The end of a cutting machine's box beam is open and needs a cover against dust and sparks, one that also hides three M16 screw heads on the beam's foot. Measured from the foot's top face and the beam's centre line, the opening runs from 40 to 260 mm up and 60 mm to each side, the beam is 300 mm high and 256 mm wide, and the foot carries on 68 mm past the beam's end with the 16 mm high heads centred 30 mm out. Four M6 threaded spacers stand 65 mm out from the end, 80 mm to each side at heights of 70 and 240 mm; 120 covers a year, taken off now and then for service.

The screw heads reach 42 mm out from the beam, so a flat plate won't do and the cover has to be a shallow box. Its front rests on the 65 mm spacers, and with 2 mm sheet its face ends 67 mm out, just inside the foot's edge.

I make it 220 mm wide, which covers the opening and the spacers and stays within the beam's width. Both sides and the top are folded back toward the beam. The bottom stays open, because the foot closes it, and the edges stop 0.5 mm short of foot and beam so that paint and weld error don't hold the cover off. The corners are relieved where the folds meet, but only over the first 5 mm behind the face. A relief over the whole depth would leave a slot about 4 mm wide and 66 mm long on each upper edge, which lets in dust and sparks. Behind those 5 mm the top flange is the full 220 mm wide and the sides rise to 277.5 mm above the foot, so that the top laps the sides with 0.5 mm between; a spot of weld closes the notch left at each bend before painting.

Laser cutting, three folds and two spots of weld in DC01 need no tooling of their own at 120 a year. Four button screws hold it.

CAD program (CadQuery, mm):

```python
"""End cap. x runs from the beam's centre line, y from the beam's end with the cap toward -y, and z from the floor, with the foot's top face at 780."""

import cadquery as cq

CLEARANCE = {3: 3.4, 4: 4.5, 5: 5.5, 6: 6.6, 8: 9, 10: 11, 12: 13.5, 16: 17.5}
COVER_T = 2
BEAM_ZS = (780, 1080)
BEAM_MID = sum(BEAM_ZS) / 2
END_CAP_X, END_CAP_TOP, CAP_PILLAR = 110, 1060, 65
CAP_PILLAR_XS, CAP_PILLAR_ZS = (-80, 80), (850, 1020)


def block(xs, ys, zs):
    """A box between the given limits."""
    return cq.Workplane("XY", origin=(xs[0], ys[0], zs[0])).box(
        xs[1] - xs[0], ys[1] - ys[0], zs[1] - zs[0], centered=False
    )


def make_end_cap():
    y, relief, side_top = -CAP_PILLAR - COVER_T, 2 * COVER_T + 1, END_CAP_TOP - COVER_T - 0.5
    back = -0.5
    inner_x, inner_y, inner_top = END_CAP_X - COVER_T, y + COVER_T, END_CAP_TOP - COVER_T

    # Front and sides
    zs = (BEAM_ZS[0] + 0.5, END_CAP_TOP - relief)
    sides = (
        block((-END_CAP_X, END_CAP_X), (y, back), zs)
        .edges("|Z and <Y").fillet(2 * COVER_T)
        .cut(block((-inner_x, inner_x), (inner_y, back), zs).edges("|Z and <Y").fillet(COVER_T))
    )

    # Front and top
    xs = (relief - END_CAP_X, END_CAP_X - relief)
    top = (
        block(xs, (y, back), (BEAM_MID, END_CAP_TOP))
        .edges("|X and <Y and >Z").fillet(2 * COVER_T)
        .cut(block(xs, (inner_y, back), (BEAM_MID, inner_top)).edges("|X and <Y and >Z").fillet(COVER_T))
    )

    # Behind the bends the top laps the sides; a spot of weld closes the notch left at each bend
    ys = (y + relief, back)
    cap = (
        sides.union(top)
        .union(block((-END_CAP_X, END_CAP_X), ys, (inner_top, END_CAP_TOP)))
        .union(block((-END_CAP_X, -inner_x), ys, (BEAM_MID, side_top)))
        .union(block((inner_x, END_CAP_X), ys, (BEAM_MID, side_top)))
    )

    # Clearance holes for the pillars' screws
    holes = (
        cq.Workplane("XZ", origin=(0, y, 0))
        .pushPoints([(x, z) for x in CAP_PILLAR_XS for z in CAP_PILLAR_ZS])
        .circle(CLEARANCE[6] / 2)
        .extrude(-10)
    )
    return cap.cut(holes)


result = make_end_cap()
```
